Where a kalimba's tines cross the bridge, a hard straight edge has to mark the start of their ringing length. This part is that edge. It lies loose in a groove of 1.5 mm radius and 1 mm depth along the top of a wooden bar 114 mm long, and must hold the tines 2 mm above the bar. Fifteen steel tines press on it with 26 N each, up to about 44 N under the hardest pluck; their outermost edges are 53.4 mm either side of the middle. They slide across it when tuned, and sweaty fingers reach it. Quantity: 3,000 a year.

Drawn wire of 3 mm diameter fits the groove and stands 2 mm proud, so no machining is needed on its length. Mild steel S235 is enough: the groove backs the rod all along, so the tines press on it without bending it, and steel gives them a far harder line to ring from than wood would.

At 113 mm it runs about 3 mm past the outermost tines and stops 0.5 mm short of the bar at each end, so no steel end sticks out.

The wire is straightened, cut and chamfered 0.5 mm, which takes the sharp edge off the ends. Tumbling smooths it for the sliding tines, and 8 µm of nickel protects it from sweat.

The model, in CadQuery:

```python
"""Bridge rod."""

import cadquery as cq

ROD_D, ROD_L, ROD_CHAMFER = 3, 113, 0.5

result = (
    cq.Workplane("YZ")
    .circle(ROD_D / 2)
    .extrude(ROD_L / 2, both=True)
    .faces("<X or >X")
    .edges()
    .chamfer(ROD_CHAMFER)
)
```
